- The cap covers the position encoder at the rear of a servo motor and holds its cable receptacle.
- Datum: joint face with the encoder base, z = 0, rearward positive; y up.
- Base: spigot 73.46 mm diameter, 2 mm high; O-ring 76 × 1.5 mm in the base's face, in a groove 2 mm wide and 77.5 mm in mean diameter; four M3 screws on a 94.5 mm circle, first at −31°.
- Receptacle, facing up: centre x = −16.4, z = 15; flange 23.4 mm square; four M2.5 screws at 17.8 mm pitch; back 11 mm in diameter.
- Contents: board 70 mm in diameter up to z = 9.1; its connector within 60 mm diameter up to z = 15.5; leads within 52 mm diameter up to z = 21.
- Surroundings: up to 100 °C, IP67.
- Tooling: one side action at most.
- Quantity: 10,000 a year.

A sealed shell with a side opening suits a die casting in A380, with the single slide forming the receptacle's well. The joint, its register and the receptacle seat are machined, and the screw holes drilled.

The room is 24.3 mm deep and clears the board's edge by about 0.9 mm. Side walls taper from about 3.4 to 2.7 mm, which gives the draft; the end is 2.7 mm.

The receptacle needs a flat seat on a round body, so a pad rises to y = 42.2. It starts 24.4 mm wide and narrows with 1.1° of draft. Fillets of 2 mm blend it into the round.

Four lugs on a 4.5 mm flange take the cap screws outside the O-ring, so these need no seals. A recess 0.3 mm deep on the end takes a label.

The part in CadQuery (millimetres):

```python
"""Encoder cap."""

import math
import cadquery as cq

STOCK = 0.6  # on cast faces that are machined
PITCH = {2.5: 0.45, 3: 0.5, 4: 0.7, 5: 0.8, 6: 1, 8: 1.25}
CLEARANCE = {2.5: 2.9, 3: 3.4, 4: 4.5, 5: 5.5, 6: 6.6}
BARREL_Z = 18.5
BARREL_L = 61.5
HOUSING_Z = BARREL_Z + BARREL_L
HOUSING_L = 65
BOSS_L = 8
ENCODER_AT = (-16.4, 177)
ENCODER_HOLES = (17.8, 17.8)
BASE_Z = HOUSING_Z + HOUSING_L + BOSS_L
BASE_L = 9
BASE_R = 41.7
BASE_LIP = (73.5, 2)
LUG = (44.4, -28.6, -13)  # outer face, flank, start of the slope
LUG_BLEND = 3
CAP_PCD = 94.5
CAP_ANGLE = -31
CAP_Z = BASE_Z + BASE_L
CAP_L = 27
CAP_FLANGE_T = 4.5
CAP_R = (39.6, 37.7)
CAP_WALL = 2.7
CAP_EDGE = 1.2
CAP_PAD_Z = 2.4
CAP_PAD_W = 24.4
CAP_PAD_DRAFT = 1.1
CAP_BLEND = 2
ENCODER_SEAT = 42.2
ENCODER_WELL = 14
LABEL_RECESS = (30, 40, 0.3)
FAR = 100  # beyond every casting


def corners(pitch, about=(0, 0)):
    return [(about[0] + i * pitch[0] / 2, about[1] + k * pitch[1] / 2) for i, k in ((1, 1), (-1, 1), (-1, -1), (1, -1))]


def turned(points):
    """A round piece, from half its section revolved about z."""
    return cq.Workplane("XZ").polyline(points).close().revolve()


def rounded_rect(width, height, radius):
    return cq.Sketch().rect(width, height).vertices().fillet(radius)


def seen_from_above(y):
    """The plane of a receptacle seat; on it u is x, and v runs forward."""
    return cq.Plane(origin=(0, y, 0), xDir=(1, 0, 0), normal=(0, 1, 0))


def drilled_depth(d, thread):
    return thread + 3 * PITCH[d]


def tapped_hole(d, thread):
    """A blind tapped hole down from z = 0: thread, core hole and drill point."""
    core, deep = (d - PITCH[d]) / 2, drilled_depth(d, thread)
    return turned([(0, 1), (d / 2, 1), (d / 2, -thread), (core, -thread), (core, -deep), (0, -deep - 0.6 * core)])


def encoder_flange(r, bottom, top):
    """The round of the encoder, blended into its four screw lugs."""
    face, flank, slope = LUG
    base = cq.Workplane("XY", origin=(0, 0, bottom))
    flange = base.circle(r).extrude(top - bottom).rotate((0, 0, 0), (0, 0, 1), CAP_ANGLE)
    lug = (
        cq.Workplane("XY", origin=(0, 0, bottom))
        .polyline([(25, flank), (face, flank), (face, slope), (37, slope + 6), (25, slope + 6)])
        .close()
        .extrude(top - bottom)
        .edges("|Z and >X")
        .fillet(2)
    )
    for k in range(4):
        flange = flange.union(lug.rotate((0, 0, 0), (0, 0, 1), 90 * k))
    return (
        flange.edges("|Z")
        .filter(lambda e: abs(math.hypot(e.Center().x, e.Center().y) - r) < 1e-4)
        .fillet(LUG_BLEND)
    )


SCREW_THREAD = {"power": 6, "brake": 6.5, "encoder": 4.1, "cap": 7.5, "base": 6, "post": 5.5, "clamp": 9}
ENCODER_SCREWS = corners(ENCODER_HOLES, ENCODER_AT)
CAP_REGISTER = [(BASE_LIP[0] / 2 + 0.4, 0), (BASE_LIP[0] / 2, 0.4), (BASE_LIP[0] / 2, BASE_LIP[1] + 1)]


def cap_room():
    room = turned([(0, -STOCK), (BASE_LIP[0] / 2 - 0.35, -STOCK), (CAP_R[1] - CAP_WALL + 0.2, CAP_L - CAP_WALL), (0, CAP_L - CAP_WALL)])
    return room.faces(">Z").edges().fillet(1.5)


def cap_well():
    depth = 22
    foot = cq.Vector(ENCODER_AT[0], ENCODER_SEAT + 2 - depth, ENCODER_AT[1] - CAP_Z)
    return cq.Workplane(obj=cq.Solid.makeCone(ENCODER_WELL / 2 - 0.9, ENCODER_WELL / 2, depth, foot, cq.Vector(0, 1, 0)))


def pad_blend(side):
    """The fillet between one flank of the receptacle's pad and the cap's round."""
    wires = []
    for z in (CAP_FLANGE_T - 1, CAP_L - CAP_EDGE):
        r = CAP_R[0] + (CAP_R[1] - CAP_R[0]) * (z - CAP_FLANGE_T) / (CAP_L - CAP_FLANGE_T) - 0.05
        flank = ENCODER_AT[0] + side * (CAP_PAD_W / 2 - (z - CAP_PAD_Z) * math.tan(math.radians(CAP_PAD_DRAFT)) - 0.05)
        x = flank + side * CAP_BLEND
        centre = cq.Vector(x, math.sqrt((r + CAP_BLEND) ** 2 - x**2))
        on_flank, on_round = cq.Vector(flank, centre.y), centre.normalized() * r
        middle = centre + (on_flank + on_round - centre * 2).normalized() * CAP_BLEND
        wires.append(
            cq.Workplane("XY", origin=(0, 0, z))
            .moveTo(on_flank.x, on_flank.y)
            .threePointArc((middle.x, middle.y), (on_round.x, on_round.y))
            .lineTo(flank - side, math.sqrt(r**2 - flank**2) - 1.5)
            .close()
            .val()
        )
    return cq.Workplane(obj=cq.Solid.makeLoft(wires, True))


def cap_casting():
    flange = (
        encoder_flange(BASE_R - 0.3, -STOCK, CAP_PAD_Z)
        .faces(">Z")
        .wires()
        .toPending()
        .extrude(CAP_FLANGE_T - CAP_PAD_Z, taper=4)
        .faces(">Z")
        .edges()
        .fillet(0.6)
    )
    dome = (
        turned([(0, 0), (CAP_R[0] + 0.9, 0), (CAP_R[0] + 0.9, CAP_FLANGE_T), (CAP_R[0], CAP_FLANGE_T), (CAP_R[1], CAP_L), (0, CAP_L)])
        .edges(cq.selectors.RadiusNthSelector(1))
        .fillet(0.8)
        .faces(">Z")
        .edges()
        .fillet(CAP_EDGE)
    )
    pad = (  # for the receptacle
        cq.Workplane("XY", origin=(ENCODER_AT[0], (ENCODER_SEAT + 0.9 + 15) / 2, CAP_PAD_Z))
        .placeSketch(rounded_rect(CAP_PAD_W, ENCODER_SEAT + 0.9 - 15, 1.6))
        .extrude(CAP_L - CAP_PAD_Z, taper=CAP_PAD_DRAFT)
        .faces(">Z")
        .edges()
        .fillet(0.8)
    )
    casting = flange.union(dome).union(pad)
    for side in (-1, 1):
        casting = casting.union(pad_blend(side))
    label = (
        cq.Workplane("XY", origin=(0, 0, CAP_L))
        .placeSketch(rounded_rect(*LABEL_RECESS[:2], 1.5))
        .extrude(-LABEL_RECESS[2])
    )
    return casting.cut(label).cut(cap_room()).cut(cap_well())


cap = cap_casting().cut(turned([(FAR, -5), (FAR, 0), *CAP_REGISTER, (0, CAP_REGISTER[-1][1]), (0, -5)]))

# gasket face
cap = cap.cut(
    cq.Workplane("XY", origin=(ENCODER_AT[0], ENCODER_SEAT, CAP_PAD_Z))
    .box(CAP_PAD_W + 1, 5, CAP_L, centered=(True, False, False))
)

screw_hole = tapped_hole(2.5, SCREW_THREAD["encoder"]).val()
cap = cap.cut(
    cq.Workplane(seen_from_above(ENCODER_SEAT))
    .pushPoints([(x, CAP_Z - z) for x, z in ENCODER_SCREWS])
    .eachpoint(lambda loc: screw_hole.moved(loc), True)
)

cap = cap.cut(
    cq.Workplane("XY")
    .polarArray(CAP_PCD / 2, CAP_ANGLE, 360, 4)
    .circle(CLEARANCE[3] / 2)
    .extrude(CAP_FLANGE_T)
)

result = cap
```
